- Cools the exhaust elbow of an oil diffusion pump, so that oil vapour condenses there and drains back.
- Elbow: steel pipe, 168 mm outside, bent 90° on a 229 mm centre radius. Angles along it start at the pump's end.
- The far end later gets a 240 mm flange, so the coil goes on first.
- Two water fittings stand on the same flank of the elbow, about 19° and 78° along it. Seen round the pipe, they are about 62° and 88° from the outside of the bend.
- Each fitting has a 12.9 mm socket for the coil's end.
- Water: 4 bar, up to 26 °C at the supply, about 12 L/min.
- One per pump, 60 pumps a year.

Soft copper tube carries heat well, bends easily and can be torch brazed to the steel elbow. At 12.7 × 1.2 mm it fits the sockets and leaves a 10.3 mm bore, where 12 L/min flows at 200,000 / 83.3 = 2,400 mm/s. The 4 bar stresses the wall by only 0.4 × 5.15 / 1.2 = 1.7 MPa.

The tube makes almost three turns, spread from 20° to 77° along the elbow. Both ends come out on the same flank, where the fittings are. Since the turns follow the elbow's own curve, the finished coil can be swung on from the open end before the flange is welded.

A coil round a bent pipe isn't a plain helix, so it is made as 36 short bends of 50 mm radius. About 22 mm of straight between them gives the bender's clamp a grip. The middle of each straight lies 0.1 mm off the elbow for the braze.

It needs under 2 m of tube, so it has no joint of its own.

The model, in FreeCAD:

```python
"""Foreline coil."""

from math import cos, radians, tan

import FreeCAD as App
import Part
from FreeCAD import Vector

BRAZE_GAP = 0.1
PIPE_D = 168
ELBOW_R = 229
TUBE_D, TUBE_WALL = 12.7, 1.2
WRAP_R = PIPE_D / 2 + BRAZE_GAP + TUBE_D / 2
WRAP_ALONG, WRAP_ROUND = (20, 77), (85, 1145)  # foreline coil: degrees along the elbow, and round it
WRAP_BENDS, WRAP_BEND_R = 36, 50
WRAP_TAIL = 33


def foreline_coil_path():
    """Three turns round the elbow, about the centre of its bend."""
    # Short bends with a straight for the bender's clamp between them
    corner_r = WRAP_R / cos(radians(WRAP_ROUND[1] - WRAP_ROUND[0]) / WRAP_BENDS / 2)
    corners = []
    for k in range(-1, WRAP_BENDS + 1):
        along, about = (a + (b - a) * (k + 0.5) / WRAP_BENDS for a, b in (WRAP_ALONG, WRAP_ROUND))
        spoke = App.Rotation(Vector(1, 0, 0), -about).multVec(Vector(0, 0, -corner_r))
        corners.append(App.Rotation(Vector(0, 1, 0), -along).multVec(Vector(0, 0, -ELBOW_R) + spoke))
    here, end = ((a + b) * 0.5 + (a - b).normalize() * WRAP_TAIL for a, b in (corners[:2], corners[:-3:-1]))
    path = []
    for before, corner, after in zip(corners, corners[1:], corners[2:]):
        into, out = (corner - before).normalize(), (after - corner).normalize()
        half = into.getAngle(out) / 2
        setback = WRAP_BEND_R * tan(half)
        start, stop = corner - into * setback, corner + out * setback
        middle = corner + (out - into).normalize() * (WRAP_BEND_R / cos(half) - WRAP_BEND_R)
        path += [Part.makeLine(here, start), Part.Arc(start, middle, stop).toShape()]
        here = stop
    return path + [Part.makeLine(here, end)]


path = foreline_coil_path()
d = TUBE_D
wall = TUBE_WALL

spine = Part.Wire(path)
start = path[0].Vertexes[0].Point
direction = path[0].Vertexes[1].Point - start


def sweep(radius):
    profile = Part.Wire([Part.makeCircle(radius, start, direction)])
    return spine.makePipeShell([profile], True, False)


result = sweep(d / 2).cut(sweep(d / 2 - wall))
Part.show(result)
```
